Steel chips fall onto a conveyor belt between two side chains, and each chain needs a fixed cover that keeps them off it and leaves a conveying width of 495 mm. From the centre plane, the casing wall's inner face is at 293.5, the belt's moving side wings begin at 254.4 and its cleats end at 237.5; from the line of the hinge rods, the wings rise 17 and the hinge knuckles 5.6. With x from the casing's front, cover is needed from the head sprocket, whose tip radius is 53 and whose shaft can move out to x = 260, to a tail deck that laps onto it from x = 2,535. A lifting ring stands on it at x = 2,490, over a pad that leads the pull to the wall; 400 covers a year, wet with coolant.

A fixed ledge over a moving wall leaves a gap between them, and chips would work through it to the chain. I close it with a lip that hangs down inside the wings, so a chip would have to climb to get past.

The ledge is 3 mm S235, laser-cut and folded once, with an inside radius of 3. It spans 46 from the wall to the edge of the 495 width. Set with its underside 19.5 above the rods, it clears the wings by 2.5.

The lip is 14 high over the sheet. It overlaps the wings by 8.5, stands 3.9 inside them and ends 2.9 above the knuckles.

At 2,345 long it runs from x = 200 to 2,545. The sprocket's teeth reach x = 260 - 53 = 207 at the outer setting, so they stay covered, and the deck gets a lap of 10. The piece is the same from end to end, so turned round it fits the other wall. Some chips will rest on the flat top.

CAD program (FreeCAD, mm):

```python
"""Chain cover. The ledge over a side chain, from the infeed to beyond the sprocket. It follows the upper run, and its lip hangs down inside the wings.
The origin lies on the wall's inner face, midway along the cover and level with the ledge's underside; -y points to the centre plane."""

import math

import FreeCAD as App
import Part
from FreeCAD import Vector

PLATE = 3
SHEET = 2
WIDTH = 597
SIDE_Y = WIDTH / 2 - SHEET  # outer face of a side plate
INSIDE_Y = SIDE_Y - PLATE
MOUTH_W = 495
RAMP_X = 2535
RAMP_LAP = 10
LEDGE_X = 200
LEDGE_END_X = RAMP_X + RAMP_LAP
LIP_H = 14

edge = MOUTH_W / 2 - INSIDE_Y
length = LEDGE_END_X - LEDGE_X
r = PLATE  # inside radius of the bend
bend = Vector(-length / 2, edge + PLATE + r, -r)  # centre of the bend
halfway = Vector(0, -math.sqrt(0.5), math.sqrt(0.5))


def at(y, z):
    """Point of the section at the cover's low x end."""
    return Vector(-length / 2, y, z)


top = at(0, PLATE)
outer_top = at(bend.y, PLATE)
outer_side = at(edge, bend.z)
lip_outer = at(edge, PLATE - LIP_H)
lip_inner = at(edge + PLATE, PLATE - LIP_H)
inner_side = at(edge + PLATE, bend.z)
inner_top = at(bend.y, 0)
bottom = at(0, 0)

section = Part.Wire([
    Part.LineSegment(top, outer_top).toShape(),
    Part.Arc(outer_top, bend + halfway * (r + PLATE), outer_side).toShape(),
    Part.LineSegment(outer_side, lip_outer).toShape(),
    Part.LineSegment(lip_outer, lip_inner).toShape(),
    Part.LineSegment(lip_inner, inner_side).toShape(),
    Part.Arc(inner_side, bend + halfway * r, inner_top).toShape(),
    Part.LineSegment(inner_top, bottom).toShape(),
    Part.LineSegment(bottom, top).toShape(),
])
cover = Part.Face(section).extrude(Vector(length, 0, 0))

result = cover
Part.show(result)
```
